- Ties the two cheeks of a robot's wrist to the gear case of its hand. Datum: the tube axis of the hand; X across, Y rearward.
- Above: two cheeks, each 12 mm thick, from x = 41 to 53 on either side and from y = -35 to 35. They have M6 threads at x = ±47, y = -24 and 14. The rear pair's screws come up through the gear case.
- Below: the gear case, from x = -106 to 68 and back to y = 88, with M6 threads at (-98, 24), (-98, 80) and (56, 80). Its gear pockets, between y = 24 and 80, are open at the top, as is a 50 mm tube at the datum. Both must be closed against rain.
- Load: 228 N·m at the wrist's peak, about X, all through the right cheek; or 775 N·m about Y from a side push at the jaws with the hand's ram 150 mm out, on both.
- Quantity: 60 a year.

One flat plate can join the cheeks, close the gear pockets and cap the tube. It is bedded in flange sealant on the gear case and the tube's rim, as bare metal would let rain creep in. It is milled from aluminium 6061-T6, 14 mm thick, and anodised.

The outline is two overlapping fields. The front one, 106 mm wide, spans both cheeks and the tube; the rear one follows the gear case back to y = 88. Radii of 6 to 8 mm join them.

The driven cheek's two screws stand 38 mm apart, so the peak moment puts at most 228 / 0.038 = 6 kN on one of them. The side push pulls one cheek with 775 / 0.094 = 8.2 kN, at y = 0. The rear screw stands nearer to that line and takes 24 / 38 of it, 5.2 kN. An M6 stainless screw of class 70 yields at about 9 kN. Plain 6.6 mm holes pass all four cheek screws from below.

The three gear case screws go down from above, with their heads sunk 6 mm. That leaves 8 mm of plate under them and keeps the top flat. The wrist turns between the cheeks, clear of all three.

The part in FreeCAD (millimetres):

```python
"""Wrist bridge."""

import FreeCAD as App
import Part
from FreeCAD import Vector
from math import sin, tan

CLEAR = {3: 3.4, 4: 4.5, 5: 5.5, 6: 6.6, 8: 9, 10: 11}  # ISO 273, medium
HEAD = {3: 5.5, 4: 7, 5: 8.5, 6: 10, 8: 13, 10: 16}  # ISO 4762


def grid(us, vs):
    return [(u, v) for u in us for v in vs]


CHEEK_R = 35
BRIDGE_T = 14
CHEEK_SCREWS = grid((-47, 47), (-24, 14))
HEAD_SCREWS = [(-98, 24), (-98, 80), (56, 80)]
CONDUIT_X = -106


def outline(*corners):
    """A polygon; a third number rounds that corner."""
    points = [Vector(x, y, 0) for x, y, _ in corners]
    ends, edges = [], []
    for k, (point, (_, _, radius)) in enumerate(zip(points, corners)):
        back = (points[k - 1] - point).normalize()
        ahead = (points[(k + 1) % len(points)] - point).normalize()
        half = back.getAngle(ahead) / 2
        start = point + back * (radius / tan(half))
        end = point + ahead * (radius / tan(half))
        middle = point + (back + ahead).normalize() * (radius / sin(half) - radius)
        ends.append((start, middle, end))
    for (start, middle, end), (following, _, _) in zip(ends, ends[1:] + ends[:1]):
        edges.append(Part.Arc(start, middle, end).toShape())
        edges.append(Part.LineSegment(end, following).toShape())
    return Part.Face(Part.Wire(edges))


def holes(points, diameter, depth):
    return [Part.makeCylinder(diameter / 2, depth, Vector(x, y, -depth)) for x, y in points]


def counterbored(points, size, depth, sink):
    return holes(points, CLEAR[size], depth) + holes(points, HEAD[size] + 1, sink)


profile = outline(
    (-53, -CHEEK_R, 2),
    (53, -CHEEK_R, 2),
    (53, 0, 8),
    (68, 20, 6),
    (68, 88, 6),
    (CONDUIT_X, 88, 6),
    (CONDUIT_X, 16, 6),
    (-53, 16, 8),
)
profile.translate(Vector(0, 0, -BRIDGE_T))
piece = profile.extrude(Vector(0, 0, BRIDGE_T))

for tool in holes(CHEEK_SCREWS, CLEAR[6], BRIDGE_T) + counterbored(HEAD_SCREWS, 6, BRIDGE_T, 6):
    piece = piece.cut(tool)

result = piece
Part.show(result)
```
